People look down on this piece first: it is the show face on the lid of a polished wooden box. It lies on a board 217 mm square and meets 1.5 mm thick show faces along all four edges. Two handle posts stand on the middle line, 37 mm either side of the centre, and their 4 mm threaded shanks pass through to nuts beneath the board. Under each post is an ornamental plate about 20 mm square, with two 2 mm spurs that enter the lid at (-8, -8) and (8, 8) mm from the post. The nuts carry the lifting load into the board, so this face is only clamped. Edges are rounded to 0.8 mm once the case is glued. Make it for 200 boxes a year.

One sheet of figured mahogany, 1.5 mm thick, covers the lid without a joint. It is pressed on its board oversize, then trimmed and mitred with it. All four edges run at 45 degrees, from 220 mm square outside to 217 mm at the glue, so they close against the side faces exactly on the lid's edges, and no strip of edge shows from above. The 0.8 mm rounding stays within the sheet.

The holes are only clearances. The shanks get 4.5 mm and the spurs 2.2 mm, so neither can wedge the veneer apart along its grain. All six holes lie under the ornamental plates, which hide them and hold the cut edges down.

The model, in CadQuery:

```python
"""Top veneer."""

import cadquery as cq

WIDTH = 220
VENEER = 1.5
EDGE_R = 0.8
WALL = 13
POST_Y = 37
POST_HOLE = 4.5
SPUR_HOLE = 2.2
SPURS = [(-8, -8), (8, 8)]


def spur_holes():
    return [(x, post + y) for post in (-POST_Y, POST_Y) for x, y in SPURS]


def mitred_sheet(length):
    """Its edges are sanded round on the glued case."""
    case = (
        cq.Workplane("XY", origin=(0, 0, VENEER - WALL))
        .box(WIDTH, length, WALL, centered=(True, True, False))
        .edges()
        .fillet(EDGE_R)
    )
    sheet = (
        cq.Workplane("XY")
        .rect(WIDTH - 2 * VENEER, length - 2 * VENEER)
        .workplane(offset=VENEER)
        .rect(WIDTH, length)
        .loft(ruled=True)
    )
    return sheet.intersect(case)


result = (
    mitred_sheet(WIDTH)
    .faces(">Z")
    .workplane(origin=(0, 0, 0))
    .pushPoints([(0, -POST_Y), (0, POST_Y)])
    .hole(POST_HOLE)
    .pushPoints(spur_holes())
    .hole(SPUR_HOLE)
)
```
